Please design the seal under the sloping nose cover of a small outdoor vehicle. The cover is a flat 3 mm aluminium plate, 232 mm along the slope and 460 mm wide. It is bolted to a steel frame that lies between the hull's thin walls, flush with their edges, with a gap of 0.8 mm at each side and about 3 mm at the lower end. The cover reaches over the edges of these walls, which are 2.3 mm thick at the sides and 1.9 mm at the lower end. The frame's opening runs from 47 to 184 mm down the slope and is 396 mm wide, with 15 mm corner radii. Measured from the upper edge and the centreline, eight rivet nuts stand in the frame: at 28 mm, 88 and 205 mm to each side; at 204 mm, 70 and 205 mm to each side. Their heads are 15 mm across and 1.5 mm high, and the cover is pulled down hard onto them. At the upper edge another seal of the same height butts against this one. Rain, mud and hosing must stay out, and the cover comes off for service. One a vehicle, 120 a year.

The cover stops on the rivet nuts' heads, so at the screws the seal always ends up 1.5 mm high, however hard they are turned. I choose soft closed-cell EPDM foam 2.2 mm thick: it is squeezed by 0.7 mm, about a third. That takes up waves in thin sheet. At that squeeze the foam must press back with no more than 20 kPa. On 32 mm of width this is 0.64 N/mm, which bows the cover by roughly 0.4 mm midway between the side screws, 176 mm apart, and leaves about 0.3 mm of squeeze there.

It is cut in one piece from sheet, so there are no joints at the corners, where a frame made of strips would leak. The outline is the cover's and the opening the frame's, which leaves 32 mm of foam at the sides and 47 to 48 mm at the ends. But only about 2 mm of that rests on the walls' edges, and with the gap beside the frame left open, water that gets past them would drop through it into the hull. That is too little against hosing. So once the frame is bolted in, I have the gap filled all along the sides and the lower end with polyurethane sealant, struck off flush with the frame and left to cure before the foam is glued on; then the foam on the frame seals too. If the frame itself ever has to come out, foam and sealant are cut along the gap and replaced.

Each rivet nut gets a 16 mm hole, 0.5 mm clear of its head all round, so no foam is trapped under the hard stop. The narrowest foam beside a hole is 11 mm. Glued to the frame, it stays put when the cover is lifted.

CAD program (build123d, mm):

```python
"""Nose gasket."""

from build123d import *

SIDES = (-1, 1)  # right, left
RIVET_NUT = {6: (9, 13, 23.5, 6.5, 19), 8: (11, 15, 26.5, 7.5, 21)}  # closed end: hole, head, length, and the thread's ends under the top
HULL_W = 460
SLOPE_L = 230
GASKET_T = 2.2
NOSE_L = SLOPE_L + 2
RIM_W = 32
NOSE_OPENING = (47, 184)
NOSE_HOLES = [(along, s * y) for along, ys in ((28, (88, 205)), (204, (70, 205))) for y in ys for s in SIDES]


def holes(points, diameter):
    with Locations(*points):
        Circle(diameter / 2, mode=Mode.SUBTRACT)


def cover_frame(length, opening, screws, thread):
    with BuildSketch() as gasket:
        Rectangle(length, HULL_W, align=(Align.MIN, Align.CENTER))
        with Locations((sum(opening) / 2, 0)):
            RectangleRounded(opening[1] - opening[0], HULL_W - 2 * RIM_W, 15, mode=Mode.SUBTRACT)
        holes(screws, RIVET_NUT[thread][1] + 1)
    return gasket.sketch


# Glued on after the gap between frame and walls is filled with sealant, flush with the frame
with BuildPart() as part:
    extrude(cover_frame(NOSE_L, NOSE_OPENING, NOSE_HOLES, 8), GASKET_T)

result = part.part
```
